Under a spray gun's manifold, this plug closes a paint passage and holds up a soft PTFE pin that corks the passage further on. Heights are from the manifold's underside.

The hole is 7.4 mm across to 1.9, then threaded M6 x 0.5 to 8.0. A 20° lead-in narrows it to a smooth 4.0 mm bore from 9.9 to 13.2. The pin is 3.3 mm in diameter. Its lower end must finish at 12.2, neither higher nor lower, however hard the plug is tightened; it pushes back with about 30 N.

Some customers take the pin out to circulate paint. The plug then seals 0.6 MPa alone, against solvent-borne paint and ketone thinners. It is worked from below with a screwdriver, and nothing may project from the underside. 1,200 a year.

The fixed height of the pin decides the layout: the plug needs a positive stop. Its 7.2 mm head seats on the step at 1.9 mm and locks the thread. With a head 1.7 mm thick and a total length of 12 mm, the top lands at 12.2 mm and the head lies 0.2 mm inside the underside.

Stainless 303 resists the paint and will not chew up under a screwdriver as aluminium would. The slot is 1.2 mm wide and 1 mm deep.

Above the thread a 3.9 mm land enters the smooth bore. A groove with a 2.4 mm root holds a 1 mm O-ring in FFKM (ketones swell FKM and NBR), squeezed 20%. It starts 10.2 mm up, just past the lead-in, so the ring is fully in the bore when the head seats. Its 2.4 mm core carries the pin's 30 N at under 7 MPa.

A relief under the head lets the thread finish and the head sit flat.

The part in FreeCAD (millimetres):

```python
"""Slotted plug. x runs up from its slotted lower end, which sits 0.2 mm above the manifold's underside."""

import FreeCAD as App
import Part
from FreeCAD import Vector

PLUG_SINK_D, PLUG_BORE_D = 7.4, 4
PLUG_HEAD_D, PLUG_HEAD_L, PLUG_L, SLOT_W, SLOT_H = PLUG_SINK_D - 0.2, 1.7, 12, 1.2, 1
PLUG_RELIEF_W, PLUG_RELIEF_D = 1.3, 5.2
PLUG_GROOVE_X, PLUG_GROOVE_W, PLUG_GROOVE_D = 10, 1.3, 2.4
PLUG_THREAD_D, PLUG_THREAD_END = 6, 7.3
PLUG_LAND_D = PLUG_BORE_D - 0.1
HEAD_CHAMFER, THREAD_CHAMFER, LAND_CHAMFER = 0.3, 0.3, 0.2

# A turned outline as (x, radius) from the slotted end up
PLUG = [
    (0, 0),
    (0, PLUG_HEAD_D / 2 - HEAD_CHAMFER),
    (HEAD_CHAMFER, PLUG_HEAD_D / 2),
    (PLUG_HEAD_L, PLUG_HEAD_D / 2),
    (PLUG_HEAD_L, PLUG_RELIEF_D / 2),
    (PLUG_HEAD_L + PLUG_RELIEF_W, PLUG_RELIEF_D / 2),
    (PLUG_HEAD_L + PLUG_RELIEF_W, PLUG_THREAD_D / 2),
    (PLUG_THREAD_END - THREAD_CHAMFER, PLUG_THREAD_D / 2),
    (PLUG_THREAD_END, PLUG_THREAD_D / 2 - THREAD_CHAMFER),
    (PLUG_THREAD_END, PLUG_LAND_D / 2),
    (PLUG_GROOVE_X, PLUG_LAND_D / 2),
    (PLUG_GROOVE_X, PLUG_GROOVE_D / 2),
    (PLUG_GROOVE_X + PLUG_GROOVE_W, PLUG_GROOVE_D / 2),
    (PLUG_GROOVE_X + PLUG_GROOVE_W, PLUG_LAND_D / 2),
    (PLUG_L - LAND_CHAMFER, PLUG_LAND_D / 2),
    (PLUG_L, PLUG_LAND_D / 2 - LAND_CHAMFER),
    (PLUG_L, 0),
]

outline = Part.makePolygon([Vector(x, r, 0) for x, r in PLUG + PLUG[:1]])
plug = Part.Face(outline).revolve(Vector(0, 0, 0), Vector(1, 0, 0), 360)
slot = Part.makeBox(2 * SLOT_H, 2 * PLUG_HEAD_D, SLOT_W, Vector(-SLOT_H, -PLUG_HEAD_D, -SLOT_W / 2))

result = plug.cut(slot)
Part.show(result)
```
